Four things meet at the hand of a bag-handling arm, and this body holds them square. Datum: the hanging plate's face (x to the right), the bag's middle line (y to the rear), the top finger's upper side (z up).

- Hanging plate, x = 0: three M6 screws at y −26 and 9, z 22, and at y −9, z 46.
- Top finger, z = 0: three M3 screws at x 27, y −26 and 16, and at x 8, y −5.
- Spreading cylinder, in front at y = −51: two M3 screws at x 10, z 15 and 47.
- Pinch cylinder, on the right at x = 35: two M3 screws at y ±8.5, z 35.

The bag's rim comes to x = 37. There is room up to z = 80. The film pulls the finger down with 26 N, as far out as x = 97, while the pinch presses down on it with 33 N at x = 42.5. Humid air; 200 a year.

With threads wanted on four faces that must be square to one another, a solid block is simpler than a welded or bent bracket. It measures 35 × 75 × 60 mm. The 35 and the front face follow from the cylinders; 60 mm of height covers the upper screws with 13 mm to spare.

In 6061 it weighs about 0.4 kg. I leave it unpocketed and accept that mass on the arm.

The film's 26 N at the finger's tip levers on its heel and pulls about 100 N on the two M3 screws nearest the rim. The pinch's 33 N adds about 50 N, and the 150 N together is little for threads 10 mm deep. The M6 threads are 14 deep, and none of the holes meet. The right face stops 2 mm short of the bag's rim.

It is milled from bar in two set-ups and tapped in a box jig that locates all four sides. The four edges that run left to right are rounded to 2 mm. Anodised, threads masked.

The model, in FreeCAD:

```python
"""Finger housing. A block with the top finger below, the spreading cylinder in front and the pinch on its right, where the bag's rim comes to rest.
The solid's y = 0 is its front face, which is y = -51 in the brief; x and z are the brief's."""

import FreeCAD as App
import Part
from FreeCAD import Vector

RIGHT = Vector(1, 0, 0)
LEFT = Vector(-1, 0, 0)
BACK = Vector(0, 1, 0)
UP = Vector(0, 0, 1)
TRAY_Y = 163
ARM_X = 95
CROSS_Y = 222
CROSS_STROKE = 350
CROSS_END = (44, 20, 92)
SLIDER = (46, 70, 88)
SLIDER_Y = 410
CROSS_RANGE = [CROSS_Y + CROSS_END[1] + SLIDER[1] / 2 - SLIDER_Y, CROSS_Y + CROSS_END[1] + SLIDER[1] / 2 - SLIDER_Y + CROSS_STROKE]
SLIDER_FACE = ARM_X - SLIDER[0] / 2
FINGER_X, FINGER_Y, FINGER_Z = 109, TRAY_Y - CROSS_RANGE[0], 670
FINGER_T = 2.5
TOP_FINGER_T, TOP_FINGER_Z, TOP_FINGER_SCREWS = 3, 687, [(-10, -26), (-10, 16), (-29, -5)]
LEG_Y = -46
LEG_DROP = 21
SPREAD_X = 82
SPREAD_SCREW_YS = (46, 78)
HOUSING, HOUSING_Y, HOUSING_Z, HOUSING_CORNER = (35, 75, 60), FINGER_Y + LEG_Y - 2 * FINGER_T, TOP_FINGER_Z + TOP_FINGER_T, 2
SPREAD_Z = FINGER_Z - LEG_DROP + 10
HOUSING_SCREWS, HOUSING_TAPS = [(270, 712), (305, 712), (287, 736)], {6: 14, 3: 10}
PINCH_Z = 714
PINCH_SCREWS = (-8.5, 8.5)
PINCH_SCREW_Z = 11


def barrel(d, start, way, length):
    """A cylinder that runs from a point along a way."""
    return Part.makeCylinder(d / 2, length, start, way)


HOUSING_HOLES = [(Vector(*at) - Vector(SLIDER_FACE, HOUSING_Y, HOUSING_Z), way, d) for at, way, d in (
    *[((SLIDER_FACE, y, z), RIGHT, 6) for y, z in HOUSING_SCREWS], *[((SPREAD_X, HOUSING_Y, SPREAD_Z + z), BACK, 3) for z in SPREAD_SCREW_YS],
    *[((SLIDER_FACE + HOUSING[0], FINGER_Y + y, PINCH_Z + PINCH_SCREW_Z), LEFT, 3) for y in PINCH_SCREWS], *[((FINGER_X + x, FINGER_Y + y, HOUSING_Z), UP, 3) for x, y in TOP_FINGER_SCREWS])]

part = Part.makeBox(*HOUSING)
part = part.makeFillet(HOUSING_CORNER, [e for e in part.Edges if e.BoundBox.XLength > HOUSING[0] / 2])
for at, way, d in HOUSING_HOLES:
    part = part.cut(barrel(d, at, way, HOUSING_TAPS[d]))

result = part
Part.show(result)
```
